Front and flank shell of a pool robot; the robot is lifted by it.

Datum: centre plane (x), front wheel axis, rearward positive (y), ground (z), in mm.

- Chassis: seam at z 62.5. Its side walls, outer faces at x ±162, rise to z 104.2 between y −42 and 325. Screw lugs: x ±167.5, y 108 and 222, top z 104.5.
- Brush turning under the nose: radius 43 about y −27, z 39, 288 long.
- Tracks: x ±165 to ±203, looped round the lugs; the upper run's cogs reach down to z 115.
- Upper shell: seam z = 164 − 0.148y; screws at x ±150, y 100, 180, 256.
- Deck: seam z = 184 − 0.188y; screw seats at x ±103, y 9, z 204.
- Handle liner: hangs from x ±60, y 19, z 172.
- Light pod, hung from the deck: 89 wide, y −12 to 10, underside z 196.3. Its infrared sender and receiver, at x ±15, z 202.5, look forward and need a wall between them.
- Load: 140 N from one bare hand at the front, straight up, or forward and up with the robot hanging.
- Sun, chlorinated water.
- 30,000 a year.

The hand sets this part. I open a mouth in the nose, 40 mm high and 244 mm at its widest, and leave a 3.6 mm shelf above it. A rounded bar and a well 104 x 25 mm let four fingers hook 21 mm up behind the bar.

With 140 N in the middle of 244 mm the moment is 8.5 N m. Two ribs 3.6 mm thick, about 13 and 20 mm high from the middle of the shelf, see some 28 MPa if they share it; ASA yields near 45. Diagonal braces make them share, and gussets lead the load into the flanks.

ASA stands the sun, and injection moulding suits a curved 2.8 mm skin with its bosses. A front slide forms the mouth. Pockets core out the bar from above, so it doesn't sink. The arch clears the brush, and the flanks are cut away for the chassis walls. Four 3 mm ears reach out over the lugs. Hollow towers rise from the shelf to the deck's seats, and its screws go in from below.

The model, in FreeCAD:

```python
"""Nose shell."""

import math
import FreeCAD as App
import Part
from FreeCAD import Vector

SIDES = (1, -1)  # left, right
FAR = 500
DRAFT = 0.6  # degrees, the least on a moulded face


def paired(*spots):
    return [(side * x, y) for x, y in spots for side in SIDES]


ST35 = (2.8, 3.9, 7.4)
PILOT, CLEAR, BOSS = range(3)
TAB_T = 2.5  # wall and top of the hollow towers
AXLE_Z, WHEELBASE = 62.5, 283.5
CHASSIS_X = 162
PLATE_R = 42
TUNNEL_X = 149
EAR_X, EAR_YS, EAR_Z, EAR_T = 167.5, (108, 222), AXLE_Z + PLATE_R, 3
WALL, SEAM_GAP = 2.8, 0.3
HULL_RINGS = [
    (60, 60, [(40, -58), (90, -58), (130, -58), (154, -58), (163.6, -58), (163.6, -48), (163.6, 10),
              (163.6, 100), (163.6, 170), (163.6, 250), (163.6, 326), (163.6, 337), (152, 337), (60, 337)]),
    (92, 80, [(40, -57), (90, -57), (128, -56), (150, -55), (163.1, -54), (163.1, -41), (163.1, 15),
              (163.1, 100), (163.1, 170), (163.1, 250), (163.1, 322), (163.1, 336), (150, 336), (60, 336)]),
    (116, 96, [(40, -56), (88, -54), (123, -49), (144, -41), (160, -28), (162.7, -9), (162.7, 28),
               (162.7, 100), (162.7, 170), (162.7, 250), (162.7, 316), (162, 331), (146, 332), (60, 333)]),
    (125, 102, [(40, -55.6), (87, -53), (121, -46), (141, -35), (158, -18), (162.4, 2), (162.4, 34),
                (162.4, 100), (162.4, 170), (162.4, 248), (162.4, 312), (161, 329), (144, 330), (60, 331)]),
    (132, 107, [(40, -48), (86, -46), (118, -40), (138, -27), (155, -9), (161.8, 11), (162.2, 40),
                (162.2, 100), (162.2, 170), (162.2, 246), (162.2, 308), (160, 326), (141, 328), (60, 329)]),
    (133, 108, [(40, -46), (86, -44), (117, -38), (137, -26), (154, -8), (161.4, 11), (162, 40),
                (162, 100), (162, 170), (162, 246), (162, 308), (160, 325), (141, 327), (60, 328)]),
    (152, 114, [(40, -32), (84, -30), (114, -24), (133, -13), (150, 2), (158, 21), (161, 48),
                (161.4, 100), (161.4, 170), (161.4, 244), (161, 303), (158, 321), (137, 324), (60, 325)]),
    (185, 120, [(40, -28), (82, -25), (111, -18), (130, -7), (145, 9), (152, 29), (155, 55),
                (156, 100), (156, 170), (156, 240), (156, 296), (153, 316), (130, 321), (60, 322)]),
]
SHOULDER = [(40, -18, 220), (78, -15, 220), (104, -8, 220), (121, 5, 222), (132, 23, 225), (139, 45, 228), (142, 65, 231),
            (143, 108, 233), (143, 170, 224), (143, 240, 206), (143, 284, 191), (141, 304, 176), (120, 310, 179), (60, 312, 182)]
BEVEL = [(36, 16, 237), (64, 18, 238), (85, 21, 239), (98, 28, 241), (105, 40, 243), (110, 56, 246), (113, 72, 248),
         (116, 108, 251), (120, 164, 248), (122, 232, 233), (122, 272, 222), (120, 288, 212), (106, 293, 214), (54, 295, 216)]
ARCH = [(TUNNEL_X, 40), (147, 80, 30), (133, 107, 30), (60, 113.5, 300)]
MOUTH = [(98, 136.5, 18), (122, 172, 2), (60, 176.5, 300)]
LINER_SCREWS = paired((60, 19))
LINER_EAR_Z = 172
SHELF_Y, SHELF_T, TOWERS, TOWER_D, TOWER_Z = 24, 3.8, paired((103, 9)), 14, 204
GRIP_Y, BEAM_Z, BEAM_T, BRACE_X, GUSSET_X = -15, 198, 3.6, (66, 124), 130  # ribs of the shelf
FINGER_X, FINGER_Y, FINGER_Z, FINGER_WALL = 52, (GRIP_Y + BEAM_T / 2, 12), 193, 3  # the well that the fingers hook into
GRIP_FOOT, GRIP_POCKETS, GRIP_POCKET_L = 168.5, ((0, -25), *paired((35.4, -24.1))), 33.6  # the bar before it; x and front of its pockets
SKIRT_SCREWS = paired((150, 100), (150, 180), (150, 256))
LAMP_Z = 207
POD_Y = (-12, 10)
BLEED_D = 2

XY = App.Placement()
YZ = App.Placement(Vector(), App.Rotation(Vector(1, 1, 1), 120))  # u = y, v = z; its normal looks left
FRONT = App.Placement(Vector(), App.Rotation(Vector(1, 0, 0), 90))  # u = x, v = z; its normal looks forward


def seam_z(y):
    """Height of the seam between nose and deck."""
    return 184 - 0.188 * y


def skirt_z(y):
    """Height of the seam between the flanks and the upper shell."""
    return 164 - 0.148 * y


def outline(corners):
    """A closed wire through corners (u, v) or (u, v, radius)."""
    points, edges, ends = [Vector(c[0], c[1], 0) for c in corners], [], []
    for k, corner in enumerate(corners):
        here = points[k]
        a, b = (points[k - 1] - here).normalize(), (points[(k + 1) % len(points)] - here).normalize()
        radius, half = corner[2] if len(corner) > 2 else 0, a.getAngle(b) / 2
        middle = here + (a + b).normalize() * (radius / math.sin(half) - radius) if radius else None
        ends.append((here + a * (radius / math.tan(half)), middle, here + b * (radius / math.tan(half))))
    for k, (first, middle, last) in enumerate(ends):
        edges.append(Part.LineSegment(ends[k - 1][2], first).toShape())
        if middle:
            edges.append(Part.Arc(first, middle, last).toShape())
    return Part.Wire(edges)


def mirrored(half):
    return [*half, *((-c[0], *c[1:]) for c in half[::-1])]


def oblong(length, width, radius=0, at=(0, 0)):
    return [(at[0] + i * length / 2, at[1] + j * width / 2, radius) for i, j in ((-1, -1), (1, -1), (1, 1), (-1, 1))]


def grown(corners, by):
    """The corners of an outline that lies `by` further out; sharp corners stay sharp."""
    points, up, moved = [Vector(c[0], c[1], 0) for c in corners], Vector(0, 0, 1), []
    area = sum(a.cross(b).z for a, b in zip(points, points[1:] + points[:1]))
    turn = math.copysign(1, area)
    for k, corner in enumerate(corners):
        here = points[k]
        a, b = (here - points[k - 1]).normalize(), (points[(k + 1) % len(points)] - here).normalize()
        m, n = a.cross(up) * turn, b.cross(up) * turn
        spot = here + (m + n) * (by / (1 + m.dot(n)))
        radius = corner[2] if len(corner) > 2 else 0
        if radius:
            radius += math.copysign(1, a.cross(b).z * turn) * by
        moved.append((spot.x, spot.y, radius))
    return moved


def prism(corners, start, end, plane=XY, draft=0):
    """The outline, extruded along the plane's normal; with draft it narrows from start to end."""
    base = outline(corners).translated(Vector(0, 0, start))
    if draft:
        inset = abs(end - start) * math.tan(math.radians(draft))
        top = outline(grown(corners, -inset)).translated(Vector(0, 0, end))
        solid = Part.makeLoft([base, top], True, True)
    else:
        solid = Part.Face(base).extrude(Vector(0, 0, end - start))
    return solid.transformed(plane.toMatrix())


def block(x0, x1, y0, y1, z0, z1):
    return Part.makeBox(x1 - x0, y1 - y0, z1 - z0, Vector(x0, y0, z0))


def rod(at, d, start, end, draft=0):
    """A pin or boss, d across at its end; with draft it is thicker at its start."""
    base, way = Vector(at[0], at[1], start), Vector(0, 0, math.copysign(1, end - start))
    length = abs(end - start)
    if draft:
        return Part.makeCone(d / 2 + length * math.tan(math.radians(draft)), d / 2, length, base, way)
    return Part.makeCylinder(d / 2, length, base, way)


def cored(at, d, mouth, end):
    """A moulded hole, d across at half its depth, with the least draft."""
    return rod(at, d - abs(end - mouth) * math.tan(math.radians(DRAFT)), mouth, end, DRAFT)


def both(*solids):
    return [s for solid in solids for s in (solid, solid.mirror(Vector(0, 0, 0), Vector(1, 0, 0)))]


def across(corners, half_width=FAR):
    """A side profile (y, z), extruded to both sides."""
    return prism(corners, -half_width, half_width, YZ)


def under(height, by=0):
    """All that lies more than `by` under a seam."""
    return across([(-FAR, height(-FAR) - by), (FAR, height(FAR) - by), (FAR, -FAR), (-FAR, -FAR)])


def spline(poles):
    spans = len(poles) - 3
    curve = Part.BSplineCurve()
    curve.buildFromPolesMultsKnots(poles, [4] + [1] * (spans - 1) + [4], list(range(spans + 1)), False, 3)
    return curve.toShape()


def ring(poles):
    half = [Vector(0, poles[0].y, poles[0].z), *poles, Vector(0, poles[-1].y, poles[-1].z)]
    return Part.Wire([spline(half), spline([Vector(-p.x, p.y, p.z) for p in half[::-1]])])


def inward(poles, by):
    row = [Vector(-poles[0].x, poles[0].y, 0), *(Vector(p.x, p.y, 0) for p in poles), Vector(-poles[-1].x, poles[-1].y, 0)]
    normals = [Vector(0, 0, 1).cross(b - a).normalize() for a, b in zip(row, row[1:])]
    return [p + (a + b) * (by / (1 + a.dot(b))) for p, a, b in zip(poles, normals, normals[1:])]


def between(a, b, share):
    return [p + (q - p) * share for p, q in zip(a, b)]


def blend(a, b, c):
    """Rings on a curve from ring a to ring c that is drawn toward b."""
    return [between(between(a, b, k / 4), between(b, c, k / 4), k / 4) for k in range(5)]


def lofted(bands):
    """One solid from bands of sections; each band is smooth, and a crease may lie between two."""
    faces = [face for band in bands for face in Part.makeLoft(band, False, len(band) == 2, False, 8).Faces]
    skin = Part.makeCompound([Part.Face(bands[0][0]), *faces, Part.Face(bands[-1][-1])])
    skin.sewShape()
    solid = Part.Solid(skin.Shells[0])
    if not solid.isValid():
        solid.fix(1e-6, 1e-6, 1e-6)
    return solid


def hull_bands(depth):
    nets = [[Vector(x, y, nose + (tail - nose) * (y - row[0][1]) / (row[-1][1] - row[0][1])) for x, y in row] for nose, tail, row in HULL_RINGS]
    nets += [[Vector(*p) for p in SHOULDER], [Vector(*p) for p in BEVEL]]
    sinks = (1, 0.3, 0.3, 0.5, 0.6, 0.6, 0.3, 0.3, 0.6, 0.6)
    nets = [[p - Vector(0, 0, depth * sink) for p in inward(net, depth)] for net, sink in zip(nets, sinks)]
    foot, knee, nose, tip, groove, step, cheek, waist, shoulder, bevel = nets
    below, above = between(shoulder, waist, 0.05), between(shoulder, bevel, 0.07)
    crown = [Vector(0.9 * p.x, 15 + 0.9 * p.y, 270) for p in bevel]
    return [blend(foot, knee, nose), blend(nose, tip, groove), [groove, step], blend(step, cheek, waist),
            [waist, below], blend(below, shoulder, above), [above, bevel], [bevel, crown]]


def walls(depth=0):
    """The whole body's sides and bevels, depth inside the skin; this shell is cut from them."""
    return lofted([[ring(poles) for poles in band] for band in hull_bands(depth)])


SKIRT_SEAM = [(30, seam_z(30)), (42, skirt_z(42)), (360, skirt_z(360))]


def nose_zone():
    return across(grown([(-90, seam_z(-90)), *SKIRT_SEAM, (360, AXLE_Z), (-90, AXLE_Z)], -SEAM_GAP / 2), 200)


def arch():
    return prism(mirrored(ARCH), 20, 120, FRONT)


def mouth():
    return prism(mirrored(MOUTH), -5, 120, FRONT)


def side_plate():
    """The outline of the chassis's side walls, behind the wheels."""
    front, rear, radius = -PLATE_R, WHEELBASE + PLATE_R, PLATE_R - 2
    return [(front, 30), (rear, 30), (rear - 1, EAR_Z, radius), (front + 1, EAR_Z, radius)]


def tower(at, depth=0):
    """A screw well that stands on the nose's shelf"""
    return rod(at, TOWER_D - 2 * depth, seam_z(at[1]) - (8 if depth else 2), TOWER_Z - depth, draft=2)


def level_pad(at, height):
    """A level seat for a screw in a sloping tab: the heights of its underside and top."""
    return height(at[1]) - WALL - 0.6, height(at[1]) + 0.6


def shelf_ribs():
    """The robot is lifted by the shelf over the handle: two braced beams span it, and gussets tie them into the flanks"""
    back = SHELF_Y - BEAM_T / 2 - 0.2

    def rib(plan, y, end):
        return prism(plan, seam_z(y) - SHELF_T / 2, end, draft=DRAFT)

    grip, beam = oblong(FAR, BEAM_T, at=(0, GRIP_Y)), oblong(FAR, BEAM_T, at=(0, back))
    brace = rib([(BRACE_X[0] + 6, GRIP_Y), (BRACE_X[1], back), (BRACE_X[1] - 6, back), (BRACE_X[0], GRIP_Y)], back, BEAM_Z - 0.5)
    inside = walls(WALL + 0.8)
    over = [solid.common(inside) for solid in (rib(grip, GRIP_Y, BEAM_Z), rib(beam, back, BEAM_Z))]
    gusset = rib(beam, back, 130).common(prism([(GUSSET_X, 190), (GUSSET_X + 2, 160), (160, 135), (160, 190)], -FAR, FAR, FRONT))
    haunch = rib(oblong(FAR, 2, at=(0, SHELF_Y - 1.1)), back, 150).common(
        prism([(GUSSET_X - 45, 179), (GUSSET_X + 4, 162), (GUSSET_X + 4, 179)], -FAR, FAR, FRONT))
    return [*over, *both(brace)], both(gusset, haunch)


def finger_well(depth=0):
    """Rises through the shelf behind the grip, 21 mm over its lower edge; depth is measured outward"""
    front, back = FINGER_Y
    return prism(oblong(2 * (FINGER_X + depth), back - front + 2 * depth, 4 + depth, (0, (front + back) / 2)), GRIP_FOOT, FINGER_Z + depth, draft=DRAFT)


def grip_bar():
    """The rounded bar behind the mouth's upper edge"""
    front, back = -27.8, FINGER_Y[0]
    section = [(front, seam_z(front) - 2), (front, MOUTH[2][1] + 0.6), (back - 0.2, GRIP_FOOT, 5), (back + 0.1, seam_z(back) - 2)]
    return across(section).common(prism(oblong(2 * (FINGER_X + FINGER_WALL), FAR), FINGER_Z, GRIP_FOOT - 1, draft=DRAFT))


def grip_pockets():
    """They core the bar out from above"""
    back = FINGER_Y[0] - BEAM_T + 0.2
    floor = across([(-40, MOUTH[2][1] + 10.5), (back + 5, GRIP_FOOT + 3), (back + 5, 200), (-40, 200)])
    return [prism(oblong(GRIP_POCKET_L, back - front, 1, (x, (front + back) / 2)), BEAM_Z + 1, GRIP_FOOT, draft=DRAFT).common(floor)
            for x, front in GRIP_POCKETS]


over, beneath = shelf_ribs()
shell = walls().common(nose_zone())
# hollow, but for a shelf over the handle and tabs for the upper shell's screws
shelf = block(-FAR, FAR, -90, SHELF_Y, 0, 250).cut(under(seam_z, SHELF_T))
tabs = both(*(block(x - 6, x + 24, y - 7, y + 7, 0, 250).cut(under(skirt_z, WALL)) for x, y in SKIRT_SCREWS[::2]))
shell = shell.cut(walls(WALL).cut([shelf, *beneath, *tabs]))
# arch over the brush, mouth of the handle, openings for the chassis's side walls
shell = shell.cut([arch(), mouth(), prism(side_plate(), CHASSIS_X - 9, 200, YZ)])
left = shell.common(block(0, FAR, -FAR, FAR, 0, FAR))
shell = left.fuse(left.mirror(Vector(0, 0, 0), Vector(1, 0, 0))).removeSplitter()
# beams, towers for the deck, seats, bosses for the liner, and ears that are screwed down inside the tracks
shell = shell.fuse([*over, *(tower(at) for at in TOWERS)])
shell = shell.fuse([rod(at, 8, *level_pad(at, skirt_z)) for at in SKIRT_SCREWS])
shell = shell.fuse([rod(at, ST35[BOSS], seam_z(at[1]) - 1, LINER_EAR_Z, draft=1) for at in LINER_SCREWS])
shell = shell.fuse([rod(at, ST35[BOSS], seam_z(at[1]) - 1.5, seam_z(at[1]) + 3.5, draft=1) for at in LINER_SCREWS])
ears = [[(CHASSIS_X - 1, y - 17), (EAR_X + 6, y - 6, 4), (EAR_X + 6, y + 6, 4), (CHASSIS_X - 1, y + 17)] for y in EAR_YS]
shell = shell.fuse(both(*(prism(ear, EAR_Z, EAR_Z + EAR_T) for ear in ears)))
shell = shell.cut([*(tower(at, TAB_T) for at in TOWERS), *(cored(at, ST35[PILOT], LINER_EAR_Z - 1, 186) for at in LINER_SCREWS)])
seats = [(*at, TOWER_Z) for at in TOWERS] + [(*at, skirt_z(at[1])) for at in SKIRT_SCREWS]
seats += [(*at, EAR_Z) for at in paired(*((EAR_X, y) for y in EAR_YS))]
shell = shell.cut([rod((x, y), ST35[CLEAR], z - EAR_T - 2, z + EAR_T + 2) for x, y, z in seats])
# the grip, and the fingers' well with its air holes; a fin on it parts the infrared sender from the receiver
fin = prism(oblong(2, 4.4, at=(0, POD_Y[0] - 2.5)), FINGER_Z, LAMP_Z - 1.5, draft=DRAFT)
shell = shell.fuse([grip_bar().common(walls(0.8)), finger_well(FINGER_WALL).cut(under(seam_z, SHELF_T / 2)), fin])
shell = shell.cut([finger_well(), *grip_pockets(), *both(rod((FINGER_X - 4, 0), BLEED_D, FINGER_Z - 1, FINGER_Z + FINGER_WALL + 1))])

result = shell.removeSplitter()
Part.show(result)
```
